Two of these close the sides of an optical head that reads a wafer's rim; they tie its lamp, lens and back together. 600 a year, for a clean room.

Datum: sensing line (x 0, positive away from the wafer's centre), block's top (z 0); mm.
- The inner faces are 56 apart. The head spans x −27 to 31.5 and is 133 high.
- A wafer, 0.775 thick, lies at z 13.5 and needs 5 free above and below. At the plate its rim can reach x 7.5.
- A window frame between the plates is 5 high; the lens holder's underside is at z 22.
- Threads in the parts between: M3 at (−22.8,35), (26.25,35), (26.25,117); M4 at (−4,71.5), (12,71.5).
- The block has a hole for a Ø2.5 pin at x −23.4, under the middle of the plate's thickness.
- Load: the optics' own weight and handling.

A wafer has to pass through this plate, so it is a C with a throat open toward the chuck. The throat runs from z 5 to 22, level with the window frame and the lens holder. That leaves 8.5 mm under the wafer and 7.7 mm over it. It ends at x 15, 7.5 mm behind the furthest rim, with 3 mm corners.

What remains below the throat is a tongue 42 mm long and only 5 mm high. A 2.5 mm pin pressed into its tip enters the block and holds the tip in line.

The plate is 5 mm aluminium 6061, milled flat and anodised. That thickness leaves 1.25 mm of wall on each side of the pin. All screw holes go straight through without counterbores, and the pin hole lies at mid-thickness. The same piece therefore fits both sides, and one program makes all 600.

CAD program (FreeCAD, mm):

```python
"""Side plate."""

import math
import FreeCAD as App
import Part
from FreeCAD import Vector

UP = Vector(0, 0, 1)
NEAR = Vector(0, -1, 0)
CLEAR = {2: 2.4, 2.5: 2.9, 3: 3.4, 4: 4.5}
PIN_FIT = 0.02  # a dowel's hole is reamed so much under where it is pressed in, and over where it slips


def level(points, z):
    return [Vector(x, y, z) for x, y in points]


def grid(xs, ys):
    return [(x, y) for x in xs for y in ys]


BLOCK_X = (-31, 31.5)
HEAD_H = 133
SIDE_T, SIDE_X = 5, (-27, BLOCK_X[1])
JAW_H, THROAT_TOP, THROAT_X, THROAT_R = 5, 22, 15, 3
JAW_PIN_X, JAW_PIN_D = -23.4, 2.5
SPINE_X = (21, BLOCK_X[1])
SPINE_MID = sum(SPINE_X) / 2
SIDE_SCREW_X, SIDE_SCREW_Z = -22.8, (35, 117)
LAMP_SCREW_X, LAMP_SCREW_Z = (-4, 12), 71.5
SIDE_HOLES = {  # the plate lies flat: its y is the head's height
    "small screws": (level([(SIDE_SCREW_X, SIDE_SCREW_Z[0]), *grid([SPINE_MID], SIDE_SCREW_Z)], SIDE_T), UP, CLEAR[3], SIDE_T),
    "lamp screws": (level(grid(LAMP_SCREW_X, [LAMP_SCREW_Z]), SIDE_T), UP, CLEAR[4], SIDE_T),
    "jaw pin": ([Vector(JAW_PIN_X, 0, SIDE_T / 2)], NEAR, JAW_PIN_D - PIN_FIT, JAW_H),
}


def cut_holes(shape, table):
    drills = [
        Part.makeCylinder(d / 2, depth, spot, out * -1)
        for spots, out, d, depth in table.values()
        for spot in spots
    ]
    return shape.cut(drills)


def side_plan():
    x0, x1 = SIDE_X
    xr = THROAT_X - THROAT_R
    k = THROAT_R * (1 - math.sqrt(0.5))
    outer = Part.makePolygon(level([
        (xr, JAW_H), (x0, JAW_H), (x0, 0), (x1, 0),
        (x1, HEAD_H), (x0, HEAD_H), (x0, THROAT_TOP), (xr, THROAT_TOP),
    ], 0))
    top = level([(xr, THROAT_TOP), (THROAT_X - k, THROAT_TOP - k), (THROAT_X, THROAT_TOP - THROAT_R)], 0)
    bottom = level([(THROAT_X, JAW_H + THROAT_R), (THROAT_X - k, JAW_H + k), (xr, JAW_H)], 0)
    throat = [
        Part.Arc(*top).toShape(),
        Part.LineSegment(top[-1], bottom[0]).toShape(),
        Part.Arc(*bottom).toShape(),
    ]
    return Part.Face(Part.Wire(outer.Edges + throat))


plate = side_plan().extrude(UP * SIDE_T)
plate = cut_holes(plate, SIDE_HOLES)

result = plate
Part.show(result)
```
